We need the magnet body of a spring-applied holding brake. It carries the coil and the springs, and pulls the armature open.

Datum: the pole face, depth measured rearward.
- Armature: steel, 50 mm across, 0.2 mm in front of the face when the brake is shut.
- Coil: 25.2 inside, 37.8 outside, 20 long. Two thin leads leave its rear end in a 4.2 mm grommet, on a 31.5 circle at 270°. All angles run counter-clockwise as one faces the pole face.
- Six springs, 4 mm outside and 16 long when the brake is shut, push the armature with 40 N each, on a 44 circle at 30° and every 60°.
- Three spacers, 5 mm across, stand on the face on the same circle at 0°, 120° and 240°; M3 screws come through them, 7.3 mm past the face.
- Three more M3 screws pass right through, midway between those.

A 12 mm sleeve spins through the centre. The housing bore is 50.5, and the resolver begins at 27.3. Quantity: 1,000 a year.

The cup is the iron path of the magnet, so it is soft steel, S235, and its round shape is turned. The pole faces are ground because the gap is only 0.2 mm.

It fills the room: 50 mm outside, 25 long, with a 13 mm bore that clears the spinning sleeve by 0.5. The coil lies in a ring pocket from 25 to 38 mm, 20.5 deep. That leaves a floor of 4.5 mm. Where the flux turns into it, the floor offers π × 25 × 4.5 = 353 mm², nearly the same as the inner pole's 358, so neither chokes the other.

The springs sit in the outer wall, which is 6 mm thick. Their holes are 4.3 mm wide, with 0.85 mm of steel on each side, and 15.8 deep, so a 16 mm spring just spans the gap. Between them lie three M3 threads 8.5 deep and three clearance holes. A 4 mm hole through the floor grips the grommet for the leads.

CAD program (CadQuery, mm):

```python
"""Brake cup."""

import cadquery as cq

M3 = 3
M3_CORE = 2.5
M3_CLEAR = 3.4
DRILL_PAST = 2  # the tap drill goes on past the thread
RING_EDGE = 0.3
BRAKE_D, BRAKE_BORE, BRAKE_PCD = 50, 13, 44
CUP_L = 25
CUP_THREAD = 8.5
POCKET_ID = 25
POCKET_OD = 38
POCKET_DEPTH = 20.5
CUP_LEAD_D = 4
SPACER_ANGLE, BRAKE_SCREW_ANGLE, SPRING_ANGLE, SPRINGS = 0, 60, 30, 6
SPRING_FITTED = 16
SPRING_HOLE = 4.3
BRAKE_GAP = 0.2


def ring(bore, outside, length, edge=0):
    part = cq.Workplane("XY").circle(outside / 2).circle(bore / 2).extrude(length)
    if edge:
        part = part.edges("%CIRCLE").chamfer(edge)
    return part


CUP_LEAD = (0, -(POCKET_ID + POCKET_OD) / 4)

cup = (  # z runs from its back to the pole face
    ring(BRAKE_BORE, BRAKE_D, CUP_L, RING_EDGE)
    .faces(">Z").workplane(origin=(0, 0, CUP_L))
    .circle(POCKET_OD / 2)
    .circle(POCKET_ID / 2)
    .cutBlind(-POCKET_DEPTH)
    .faces(">Z").workplane(origin=(0, 0, CUP_L))
    .polarArray(BRAKE_PCD / 2, SPRING_ANGLE, 360, SPRINGS)
    .hole(SPRING_HOLE, SPRING_FITTED - BRAKE_GAP)
    # blind M3 holes
    .faces(">Z").workplane(origin=(0, 0, CUP_L))
    .polarArray(BRAKE_PCD / 2, SPACER_ANGLE, 360, 3)
    .cboreHole(M3_CORE, M3, CUP_THREAD, CUP_THREAD + DRILL_PAST)
    .faces(">Z").workplane(origin=(0, 0, CUP_L))
    .polarArray(BRAKE_PCD / 2, BRAKE_SCREW_ANGLE, 360, 3)
    .hole(M3_CLEAR)
    # the leads leave the coil's end face, and go ahead of it through the floor
    .faces(">Z").workplane(origin=(0, 0, CUP_L))
    .pushPoints([CUP_LEAD])
    .hole(CUP_LEAD_D)
)

result = cup
```
